Welders want to see whether the wire slips in the feeder, but its gears can pinch and its wire is live at about 100 V. The open front of the feed plate needs a guard that they can see through.

Places are (x, z) in mm: x along the wire from the outlet end, z up from the wire.
- The plate's front is 162 mm long, from z = -62 to 38. Its pocket with the gears spans x = 20 to 142 and starts at z = -57.
- M4 threads: (10, -28) and (152, -28).
- Two screw heads, 7 mm across, stand 1 mm out of the front at (81, 12) and (81, 24).
- A set screw at (13, 0) must be reached with the guard on.
- Pressure levers swing up out of the pocket, 3 mm behind the front; they must open with the guard on.
- 400 a year.

The guard must be clear and must not conduct. Acrylic does both, and a laser leaves it a clean edge; polycarbonate is tougher but chars when cut that way. A 3 mm pane is stiff enough on two screws.

It covers x = 1 to 161 and z = -55.5 to 38, so it laps the pocket by 19 mm on each side. The 1.5 mm slit left below is too narrow for a finger. The top ends at the plate's edge, and the levers swing up behind the pane. That leaves the top open, so reach from above has to be tested with a finger probe.

A 14 mm high notch in the outlet edge gives a key the way to the set screw. Two 8 mm holes clear the screw heads, and two 4.5 mm holes take the M4 screws. All these heads are live, so the feeder is touched only with the current off.

The part in FreeCAD (millimetres):

```python
"""Feeder window. Keeps fingers out of the gears and off the live wire. Drawn lying flat: y here is the brief's z."""

import FreeCAD as App
import Part
from FreeCAD import Vector

CLEAR = {2.5: 2.9, 3: 3.4, 4: 4.5, 5: 5.5, 6: 6.6, 8: 9, 10: 11, 12: 13.5, 16: 18}
FEED_LENGTH = 162
FEED_UNDER = -62
FEED_TOP = 38
FEED_MIDDLE = FEED_LENGTH / 2
PIN_DEPTH = 26
GUIDE_SCREWS = [(FEED_MIDDLE, 12), (FEED_MIDDLE, 24)]
WINDOW_THICK, WINDOW_SCREWS = 3, [(10, -28), (FEED_LENGTH - 10, -28)]
PIN_SCREW = (PIN_DEPTH / 2, 0)


def discs(diameter, centres):
    return [Part.makeCylinder(diameter / 2, WINDOW_THICK, Vector(a, b, 0)) for a, b in centres]


def rect(a0, a1, b0, b1, radius):
    plate = Part.makeBox(a1 - a0, b1 - b0, WINDOW_THICK, Vector(a0, b0, 0))
    corners = [e for e in plate.Edges if e.BoundBox.ZLength > WINDOW_THICK / 2]
    return plate.makeFillet(radius, corners)


pane = rect(1, FEED_LENGTH - 1, FEED_UNDER + 6.5, FEED_TOP, 4).cut(rect(-6, PIN_SCREW[0] + 7, -7, 7, 3))

result = pane.cut(discs(CLEAR[4], WINDOW_SCREWS) + discs(8, GUIDE_SCREWS))
Part.show(result)
```
